A small sensor board, 50 x 20 mm, has to lie flat beside an upright aluminium wall, as near to it as possible, because its sensor sits at the edge next to the wall and reads a magnet on the other side. The board has two M3 holes 20 mm apart on its centre line and stands on 5 mm spacers; the wall offers two M4 threads 30 mm apart, 9 mm above the board's underside. Workpieces pass nearby, so nothing may reach more than 30 mm from the wall. The only load is a tug on a thin cable, in wood dust, and 480 are wanted a year.

A shelf with an upright leg is all this needs, and extruded angle already has that shape. A 50 mm length of 25 x 25 x 3 mm 6063 is sawn off, drilled, tapped and anodised, with no bending.

The M3 threads lie 14 mm from the wall. The 20 mm board then begins 4 mm from the wall, 1 mm clear of the upright leg, which brings the sensor about as near as the angle allows. The shelf ends at 25 mm, inside the 30 mm limit.

The wall holes are 17 mm up. With 3 mm of shelf and 5 mm of spacer, that puts them 9 mm above the board's underside, where a key can reach the screws over the board. Their 4.5 mm bore leaves a little room to set the bracket straight.

The model, in FreeCAD:

```python
"""Switch bracket."""

import FreeCAD as App
import Part
from FreeCAD import Vector

CLEAR = {3: 3.4, 4: 4.5, 5: 5.5, 6: 6.6, 8: 9}
SENSOR_SIZE = (50, 20)
SENSOR_HOLE = 10
ANGLE_LEG, ANGLE_T, ANGLE_BOARD, ANGLE_SCREW = 25, 3, 14, (15, 17)
UP, REAR = Vector(0, 0, 1), Vector(0, 1, 0)


def plain_holes(points, d, depth, out=UP):
    return [Part.makeCylinder(d / 2, depth, Vector(*p), -out) for p in points]


length = SENSOR_SIZE[0]
corner = Vector(-length / 2, 0, 0)
bracket = Part.makeBox(length, ANGLE_LEG, ANGLE_T, corner)
bracket = bracket.fuse(Part.makeBox(length, ANGLE_T, ANGLE_LEG, corner)).removeSplitter()

holes = plain_holes([(s * SENSOR_HOLE, ANGLE_BOARD, ANGLE_T) for s in (-1, 1)], 3, ANGLE_T)
holes += plain_holes([(s * ANGLE_SCREW[0], ANGLE_T, ANGLE_SCREW[1]) for s in (-1, 1)], CLEAR[4], ANGLE_T, out=REAR)
bracket = bracket.cut(holes)

result = bracket
Part.show(result)
```
